When a robot is set up, the fitter turns its turret by eye to the zero position before the encoder is set. He needs something on the turret to sight against the centre line of the base.

- It hangs under a flat face on the turret's front, which has two M5 threads 260 mm from the turning axis, 30 mm to each side of the turret's centre line.
- The reducer's flange reaches out to 220 mm from the axis.
- The base's front edge is at about 335 mm. The mark must show at least 50 mm beyond it, on the centre line.
- A stop pin passes 43 mm below the face.
- It carries no load, but people may knock it.
- One per robot, 500 a year.

A sighting mark needs an edge in the right place and little else, so this is a flat plate, laser-cut from 4 mm mild steel. It needs no bend, because the turret's face is already at a useful height, and 4 mm leaves 39 mm over the stop pin.

The plate starts 240 mm from the axis, clear of the reducer's flange, and runs out to 400 mm, 65 mm past the base. Its front edge is straight on one side and slopes back on the other. The break between them lies on the turret's centre line and is the mark. The laser places it and the two 5.5 mm screw holes in one cut. Corners are rounded to 6 mm for people who brush past, all but the mark. There 6 mm would spread the break over 4 mm, which leaves the fitter no crisp edge. So that one corner has a radius of 0.5 mm, which spreads it over 0.3 mm; at 138 degrees it is blunt enough to brush past. It serves for setting by eye, not for measuring.

The model, in CadQuery:

```python
"""Zero plate. X runs forward from the turret's turning axis and Z up from the underside of the base; the turret's face is at Z = 295."""

import cadquery as cq

CLEARANCE = {3: 3.4, 4: 4.5, 5: 5.5, 6: 6.6, 8: 9, 10: 11, 12: 13.5, 16: 17.5, 20: 22}
TURRET_Z = 295
ZERO_T = 4

ZERO_SCREWS = [(260, -30), (260, 30)]

part = (
    cq.Workplane("XY", origin=(0, 0, TURRET_Z - ZERO_T))
    .polyline([(240, -70), (400, -70), (400, 0), (350, 55), (240, 55)])
    .close()
    .extrude(ZERO_T)
    .edges("|Z and (<Y or >Y)")
    .fillet(6)
    .edges(cq.selectors.NearestToPointSelector((400, 0, TURRET_Z - ZERO_T / 2)))
    .fillet(0.5)  # the crisp corner is the mark
    .faces(">Z")
    .workplane(origin=(0, 0, TURRET_Z))
    .pushPoints(ZERO_SCREWS)
    .hole(CLEARANCE[5])
)

result = part
```
